We have a plywood cabinet top, 15 mm thick and 311 mm deep, whose left edge shows its layers. Design the piece that covers that edge; 3,000 a year.

From the board's left front corner, a front strip 22 mm wide and 15 mm thick runs to the right, and your piece has to turn the corner with it neatly. The rear end finishes level with the board's rear edge, near the wall. A moulding is glued underneath and reaches 10.5 mm outside the board's edge, so it needs a flat seat that far out. The finished top should stand 22 mm outside the board. Hands, hips and bags will rub along it, and people will lift the cabinet by it, with about 120 N on this side.

Solid pine can be shaped and takes knocks that would chip a thin veneer lip. The strip is 22 mm wide and 15 mm thick, flush with the board above and below.

The lower outer corner has a 9 x 9 mm bevel, which makes the edge look lighter and gives fingers a slope to lift by. It leaves 13 mm of flat underside, so the moulding's 10.5 mm seat fits inside it. The upper outer edge is eased by 1 mm.

The front end is mitred at 45 degrees to meet the front strip without showing end grain. The strip is therefore 311 mm long against the board and 333 mm outside. The rear end is square. It is glued along its full length, and the moulding below ties it to the board as well. The shop cuts it from ready-bevelled strip, so only the saw is needed.

CAD program (OpenSCAD, mm):

```openscad
// Left edging. The origin is midway along the board's left edge, at its underside; +X leads to the front, -Y outwards.

$fn = 96;

CASE_D = 290;
EASE = 1;
TOP_T = 15;
OVERHANG = 34;
TOP_BEVEL = 9;
EDGING = 22;  // solid pine round the top's plywood; the crown is glued under both and straps their joint
BACK_T = 9;
TOP_D = OVERHANG + CASE_D + BACK_T;
CORE_D = TOP_D - EDGING;
BOTH = [-1, 1];
eps = 0.01;

// Cuts a moulding to this length on its inner face, square or mitred.
module cut_ends(length, mitred) {
    function slope(s) = len([for (m = mitred) if (m == s) m]) > 0 ? 1 : 0;
    function end_point(s, y) = [s * (length / 2 - slope(s) * y), y];

    inner = [for (s = BOTH) end_point(s, eps)];
    outer = [for (s = [BOTH[1], BOTH[0]]) end_point(s, -EDGING - eps)];

    intersection() {
        children();
        translate([0, 0, -eps])
            linear_extrude(height = TOP_T + 2 * eps)
                polygon(concat(inner, outer));
    }
}

EDGING_SECTION = [
    [0, 0],
    [0, TOP_T],
    [EASE - EDGING, TOP_T],
    [-EDGING, TOP_T - EASE],
    [-EDGING, TOP_BEVEL],
    [TOP_BEVEL - EDGING, 0]
];
length = CORE_D;
mitred = [1];

cut_ends(length, mitred)
    rotate([90, 0, 90])
        linear_extrude(height = length + 2 * (EDGING + eps), center = true)
            polygon(EDGING_SECTION);
```
